At a robot's elbow, a small pulley has to stay fixed to the lower link while the upper link's hub turns round its support. That support is your part: 600 a year, two per robot.

Datum: elbow axis, lower link's underside, z up, with the link towards −x. The link has a recess from below, 66 mm in diameter and 4 deep, with M3 threads on a 56.5 mm circle at ±30 and ±90°, and a 3 mm dowel at 60°. The recess's roof is open round the axis, 48.6 mm wide, and wider still towards −x, where the foot finds no seat. A thin cover underneath needs an M2.5 thread at (28.25, 0) and a flat face. The turning hub has a 21 mm bore and starts at z = 4.5.

The pulley's 20 mm socket seats at z = 46, with M2.5 screws on a 15 mm circle at 45° and its quarters and a 2 mm dowel at 180°. A 9.4 mm union hangs inside down to z = 38. Its 4 mm tube comes along the underside from −x. The belt pulls 150 N at z = 41.

The pulley's position sets the fork's heading, so the support must be stiff and must go back in the same place. It is turned from 7075 bar as a hollow post on a wide foot, then slotted and drilled.

The foot fills the recess: 65.96 mm across and 4 mm thick, so it is flush for the cover and 0.5 mm below the turning hub. Its M3 screws are countersunk from below for the same reason, and a dowel fixes its angle.

The post is 19.96 mm in diameter, with 0.5 mm of air to the hub. The 10 mm bore takes the union. That leaves a 5 mm wall, in which M2.5 threads keep 1.2 mm of metal on each side. Under 150 N the post itself bends 150 × 37³ / (3 × 71,700 × 7,300) = 0.005 mm. The foot gives more, because it bridges the link's opening. As a disc held all round at its screw circle, it tilts by 0.39 × 150 × 39 / (71,700 × 4³) = 0.0005 rad, which is 0.02 mm at the belt. Its slot and the missing seat towards −x may double that, so reckon with about 0.045 mm in all. This lies along the belt's pull: it shifts the pulley but hardly turns it, so the fork keeps its heading. A slot 6 mm wide and 7 mm high lets the tube in from the link.

The model, in build123d:

```python
"""Elbow post. Stands through the elbow hub and holds the fixed pulley still; the vacuum tube runs inside."""

import math
from build123d import *

CLEAR = {2: 2.4, 2.5: 2.9, 3: 3.4, 4: 4.5, 5: 5.5, 6: 6.6}
PITCH = {2: 0.4, 2.5: 0.45, 3: 0.5, 4: 0.7, 5: 0.8, 6: 1, 8: 1.25}
HEADS = {"ISO4762": {2.5: (4.5, 2.5), 3: (5.5, 3), 4: (7, 4), 5: (8.5, 5), 6: (10, 6)},
         "ISO7380": {2.5: (4.7, 1.4), 3: (5.7, 1.65), 4: (7.6, 2.2)},
         "ISO10642": {2: (4.48, 1.24), 3: (6.72, 1.86), 4: (8.96, 2.48), 5: (11.2, 3.1)}}
LEAD_IN = 0.5
PRESS, SLIP, PILOT_PLAY = -0.02, 0.02, 0.04  # dowel holes, and what comes off a spigot
FIRST_Z = 573
SECOND_Z = 604
ELBOW_POST_D, ELBOW_POST_BORE, ELBOW_POST_PCD, ELBOW_POST_FOOT, ELBOW_FOOT_T = 20, 10, 15, 66, 4
ELBOW_FOOT_PCD, ELBOW_FOOT_ANGLES, ELBOW_FOOT_DOWEL, HOSE_WAY = 56.5, (-90, -30, 30, 90), 60, 6
FIXED_PULLEY_Z = 4.6
FIXED_PULLEY_SEAT = 10.4
HIGH = (Align.CENTER, Align.CENTER, Align.MAX)


def polar(r, angle, centre=(0, 0)):
    return centre[0] + r * math.cos(math.radians(angle)), centre[1] + r * math.sin(math.radians(angle))


def bolt_circle(pcd, angles, centre=(0, 0)):
    """Points at the given angles, or so many evenly spaced."""
    return [polar(pcd / 2, a, centre) for a in ([360 * k / angles for k in range(angles)] if isinstance(angles, int) else angles)]


def up(points, z):
    return [Pos(x, y, z) for x, y in points]


def down(points, z):
    return [Pos(x, y, z) * Rot(180, 0, 0) for x, y in points]


def drill(places, d, depth):
    with Locations(*places):
        Cylinder(d / 2, depth, align=HIGH, mode=Mode.SUBTRACT)


def tap(places, size, engaged):
    """A blind thread, with three pitches of room under the screw."""
    drill(places, size, round(engaged + 3 * PITCH[size] + 0.4, 1))


def countersink(places, size, depth, deeper=0):
    r, hole = HEADS["ISO10642"][size][0] / 2 + deeper, CLEAR[size] / 2
    drill(places, CLEAR[size], depth)
    with Locations(*places):
        Cone(hole, r, r - hole, align=HIGH, mode=Mode.SUBTRACT)


def chamfered(profile):
    """A turned profile of (r, z); a third number breaks that corner."""
    points = []
    for k, p in enumerate(profile):
        if len(p) == 2:
            points.append(p)
        else:
            for q in (profile[k - 1], profile[(k + 1) % len(profile)]):
                f = p[2] / math.dist(p[:2], q[:2])
                points.append((p[0] + f * (q[0] - p[0]), p[1] + f * (q[1] - p[1])))
    return points


def section(profile):
    with BuildSketch(Plane.XZ) as sketch:
        Polygon(*chamfered(profile), align=None)
    return sketch.sketch


POST_TOP_ANGLES = (45, 135, 225, 315)


def post_profile(d, bore, foot, foot_t, length, pilot=0):
    r = (d - PILOT_PLAY) / 2
    start = [(bore / 2, -pilot, 0.3), (r, -pilot, LEAD_IN), (r, 0), (foot / 2, 0, 0.3)] if pilot else [(bore / 2, 0, 0.3), (foot / 2, 0, 0.3)]
    return start + [(foot / 2, foot_t, 0.4), (r, foot_t), (r, length, LEAD_IN), (bore / 2, length, 0.3)]


ELBOW_POST_L = SECOND_Z + FIXED_PULLEY_Z + FIXED_PULLEY_SEAT - FIRST_Z
ELBOW_POST_PROFILE = post_profile(ELBOW_POST_D, ELBOW_POST_BORE, ELBOW_POST_FOOT - PILOT_PLAY, ELBOW_FOOT_T, ELBOW_POST_L)
POST_SLOT_TOP = 7

with BuildPart() as post:
    revolve(section(ELBOW_POST_PROFILE), Axis.Z)
    Box(ELBOW_POST_FOOT, HOSE_WAY, POST_SLOT_TOP, align=(Align.MAX, Align.CENTER, Align.MIN), mode=Mode.SUBTRACT)
    countersink(down(bolt_circle(ELBOW_FOOT_PCD, ELBOW_FOOT_ANGLES), 0), 3, ELBOW_FOOT_T)
    drill(up([(ELBOW_FOOT_PCD / 2, 0)], ELBOW_FOOT_T), 2.5, ELBOW_FOOT_T)
    drill(up([polar(ELBOW_FOOT_PCD / 2, ELBOW_FOOT_DOWEL)], ELBOW_FOOT_T), 3 + SLIP, ELBOW_FOOT_T)
    tap(up(bolt_circle(ELBOW_POST_PCD, POST_TOP_ANGLES), ELBOW_POST_L), 2.5, 6)
    drill([Pos(-ELBOW_POST_PCD / 2, 0, ELBOW_POST_L)], 2 + PRESS, 4)

result = post.part
```
